Propeller for the two clockwise rotors (seen from above) of a four-rotor camera drone.

- Thrust: 48 N at 6,000 rpm for no more than 1.2 N m; about 23 N in hover.
- Seat: flat motor face with a 4 mm pilot on the axis and two M3 threads, 6 mm either side of it.
- A clamp disc, 24 mm across, presses from above.
- Neighbouring rotor axes are 544 mm apart; at least 60 mm must stay free between tips.
- Crews take it off for transport with a hex key.
- Outdoors, dry, -10 to 40 °C.
- 600 a year, so every one must match in weight and pitch.

Large and slow gives the most thrust for the power, so the diameter goes to 457 mm, which leaves 87 mm between tips. Two blades meet in a hub 24 mm across and 3.5 mm thick, with a 4.1 mm pilot hole and two 3.2 mm screw holes.

Moulding in PA6-GF30 makes 600 alike. The mould parts along the blades' edges. Each section is sheared to its pitch instead of turned, so that it draws straight out. Pitch falls from 20.5 degrees at 62 mm radius to 8 at the tip; the chord is widest, 45 mm, at 80 mm. Camber is 3.5 %. The thrust and torque are estimates for this blade: 48 N for 1.1 N m.

The root is the weak spot. It is an oval of 20 x 3 mm, and 24 N a blade on a lever of about 150 mm would give some 200 MPa if nothing helped. In flight the centrifugal pull holds the blade out and relieves part of that bending. A spin test at full speed must prove it.

The mirror image of this propeller, for the anticlockwise rotors, has the same seat. Refitted on the wrong rotor, either of them pushes down, and the drone tips over at take-off. So each blade has a raised R on its upper face, 8 mm high and 0.3 mm proud, 40 mm from the axis and so clear of the clamp disc. It follows the face and draws straight out with the blade.

The R needs its match on the drone, where the four motor pods are alike. Their designer is asked to laser an R, 8 mm high, on top of the pods of the two clockwise rotors, on the side toward the hub, where the motor doesn't hide it. Then R goes on R, and plain on plain.

The part in CadQuery (millimetres):

```python
"""Right propeller."""

import math
import cadquery as cq

PILOT_D, PROP_SCREW = 4, 6  # standard propeller face: 4 mm pilot, two M3 screws 12 mm apart
PROP_HUB_D = 24
PROP_HUB_T = 3.5
BLADE = [  # radius, chord, pitch angle, thickness, lead and height of the chord's middle
    (4, 20, 0, 3, 0, 0), (12, 20, 0, 3, 0, 0), (21, 21, 4, 3.2, 0, 0), (32, 24, 12, 3.4, -0.5, -0.3), (46, 33, 19, 3.6, -2, -1.2),
    (62, 42, 20.5, 3.8, -3, -1.8), (80, 45, 18.5, 3.7, -3, -1.6), (102, 43, 15.5, 3.4, -2.5, -1.1), (128, 39, 13, 3, -2, -0.8),
    (155, 35, 11, 2.6, -1.5, -0.9), (180, 30, 10, 2.3, -1, -1.4), (200, 25.5, 9, 2, -1, -2), (214, 21, 8.5, 1.8, -1.2, -2.5),
    (223, 16, 8, 1.6, -2, -2.9), (228.5, 8, 8, 1.4, -3.5, -3.3)]
CAMBER = 0.035  # of the chord; the propeller gives 48 N for 1.1 N m at 6,000 rpm
MARK_X, MARK_Y, MARK_RISE = 37.4, -8.5, 0.3  # lower left corner of the R on a blade, and how far it stands proud


def polar(r, angle):
    return r * math.cos(math.radians(angle)), r * math.sin(math.radians(angle))


def blade_section(r, chord, angle, thick, lead, z):
    """A cambered aerofoil, sheared to its pitch so that it draws along z; its leading edge is at +y."""
    (wide, rise), full = polar(chord / 2, angle), min(angle / 6, 1)
    points = [cq.Vector(r, lead + wide * c, z + rise * c + 2 * CAMBER * wide * full * s * s + thick / 2 * s * (1 + 0.3 * full * c)) for c, s in (polar(1, a) for a in range(90, 450, 20))]
    return cq.Wire.assembleEdges([cq.Edge.makeSpline(points, periodic=True, parameters=list(range(len(points) + 1)))])


def make_left_propeller():
    """Turns anticlockwise, seen from above."""
    blade = cq.Workplane(obj=cq.Solid.makeLoft([blade_section(*row) for row in BLADE]))
    holes = (
        cq.Workplane("XY")
        .circle((PILOT_D + 0.1) / 2)
        .pushPoints([(-PROP_SCREW, 0), (PROP_SCREW, 0)])
        .circle(3.2 / 2)
        .extrude(PROP_HUB_T, both=True)
    )
    return (
        cq.Workplane("XY")
        .cylinder(PROP_HUB_T, PROP_HUB_D / 2)
        .union(blade)
        .union(blade.rotate((0, 0, 0), (0, 0, 1), 180))
        .cut(holes)
    )


def mark_outline():
    """An R, 8 mm high, which tells this propeller from the left one."""
    return (
        cq.Workplane("XY", origin=(MARK_X, MARK_Y, 0))
        .polyline([(0, 0), (1.4, 0), (1.4, 3), (2.1, 3), (3.7, 0), (5.3, 0), (3.7, 3), (4.2, 3), (5.2, 4), (5.2, 7), (4.2, 8), (0, 8)])
        .close()
        .polyline([(1.4, 4.4), (3.8, 4.4), (3.8, 6.6), (1.4, 6.6)])
        .close()
    )


plain = make_left_propeller().mirror("XZ")

# a raised copy of the blade, cut to the R, so that the mark follows the upper face
mark = plain.translate((0, 0, MARK_RISE)).intersect(mark_outline().extrude(10, both=True))

result = plain.union(mark).union(mark.rotate((0, 0, 0), (0, 0, 1), 180))
```
